Each of a dresser's two cupboards needs a loose shelf for folded clothes, 10 kg spread over it. That makes 2,000 a year.

Measure from the partition's face and forward from the back panel. The cupboard's other wall is 408 mm from the partition. The corner posts stand in from that wall: their inner faces are 373 mm from the partition, and their edges are rounded to 1.5 mm. The rear post ends 33 mm forward, and the front post begins 394 mm forward. Four pins, two in each wall, stand 83.5 and 343.5 mm forward and stick out 8 mm; each has a collar 0.8 mm thick against the wall. The pins' tops are 173 mm above the cupboard's floor.

The shelf goes in through the finished door opening, 373 mm wide and 374 mm high, and must lift out again. The door's two hinges stand up to 5 mm into that width, from 46 to 112 mm and from 262 to 328 mm above the floor. Expect seasonal humidity.

The shelf is longer than the door opening is wide, so it has to go in tilted. At 406 mm long, 15 mm thick and 27 degrees it measures 369 mm across, which passes the 373 mm opening, but not the 368 mm left beside the hinges. So its high end goes in above the upper hinge: tilted, the shelf is 198 mm high, and there are 201 mm from the pins' tops to the top of the opening. In place it has 1 mm of play at each wall, just over the pins' collars.

Plywood, 15 mm thick, keeps its size through the seasons. Under 100 N spread it sags only about 0.1 mm. It is cut on the panel saw.

The front edge stops 382.5 mm from the back, 11.5 mm short of the front post, so only the rear post needs a notch. That is 36 × 34 mm, clears the post's faces by 2 mm, and has a 7 mm corner radius from the router, which leaves about 0.5 mm to the post's rounded edge.

The weak point is the 82 mm behind the rear pins: about 18 N set on the very rear edge would tip the loose shelf. It suits spread clothes, as asked.

The part in CadQuery (millimetres):

```python
"""Shelf. It lies loose on four pins; x = 0 is its edge at the partition, 1 mm from the partition's face.

y = 0 is 213.5 mm forward of the back panel, and +y points to the back; z = 0 is the middle of its thickness.
"""

import cadquery as cq

WIDTH = 1670
DEPTH = 476
OVERHANG = 25
POST_W = 62
POST_D = 45
HALF_D = (DEPTH - OVERHANG) / 2
POST_X = WIDTH / 2 - OVERHANG - POST_W  # inner faces of the posts
RAIL_T = 18
SETBACK = 12
PLY = 12
RAIL_Y = HALF_D - SETBACK  # face of the back panel
END_RECESS = 15
END_X = POST_X + POST_W - END_RECESS - PLY  # inner faces of the ends
PARTITION_X = 366
NOTCH_R = 7
SHELF_T = 15
SHELF_FRONT = -169
SHELF_PLAY = 1
SHELF_X = PARTITION_X + RAIL_T / 2 + SHELF_PLAY  # its edge at the partition
SHELF_L, SHELF_REAR = END_X - SHELF_PLAY - SHELF_X, RAIL_Y - SHELF_PLAY
SHELF_NOTCH = POST_X - SHELF_X - 2 * SHELF_PLAY, HALF_D - POST_D - 2 * SHELF_PLAY  # round the rear post

x, y = SHELF_NOTCH
shelf = (
    cq.Workplane("XY")
    .workplane(offset=-SHELF_T / 2)
    .polyline([(0, SHELF_FRONT), (SHELF_L, SHELF_FRONT), (SHELF_L, y), (x, y), (x, SHELF_REAR), (0, SHELF_REAR)])
    .close()
    .extrude(SHELF_T)
    .edges("|Z")
    .edges(cq.selectors.NearestToPointSelector((x, y, 0)))
    .fillet(NOTCH_R)
)

result = shelf
```
